Two 2 mm body plates of a walking robot must be held 29 mm apart, inner face to inner face, at the four corners of a 75 mm square. The servos screwed between the plates set this gap. On each of these lines both plates have a 4.5 mm hole. Above the upper plate a 1.6 mm washer and a 19 mm high computer of 200 g, with through holes for M4, have to be clamped down on the same line. The corner of a circuit board comes within 10.5 mm of it, and at two of the four corners a servo's flange comes within 5.5 mm. The fitter reaches each end only from outside the plates. Twenty are needed a year.

One post per corner both spaces the plates and anchors the computer, if it is threaded at each end. An M4 x 30 screw from above passes 22.6 mm of computer, washer and plate, and enters by 7.4 mm. An M4 x 8 from below enters by 6 mm. Threads 10 mm deep take both, and 9 mm of solid metal stays between them.

The post is 6061-T6 hexagon bar, 7 mm across flats, which leaves 1.5 mm of wall at the thread, keeps well clear of the board and passes the servo's flange by 1.4 mm. The flats let a spanner hold it while the body is still open. Since 29 mm is not a usual stock length, it is sawn, then faced and tapped on the lathe. The length matters most, because it has to agree with the gap that the servos set.

The model, in build123d:

```python
"""Standoff."""

from build123d import *

FLANGE_Z = 14.5
STANDOFF_AF = 7
STANDOFF_THREAD = 10
DOWN = (Align.CENTER, Align.CENTER, Align.MAX)

with BuildPart() as standoff:
    with BuildSketch():
        RegularPolygon(STANDOFF_AF / 2, 6, major_radius=False)
    extrude(amount=FLANGE_Z, both=True)
    with Locations(Pos(0, 0, FLANGE_Z), Rot(180, 0, 0) * Pos(0, 0, FLANGE_Z)):
        Cylinder(4 / 2, STANDOFF_THREAD, align=DOWN, mode=Mode.SUBTRACT)

result = standoff.part
```
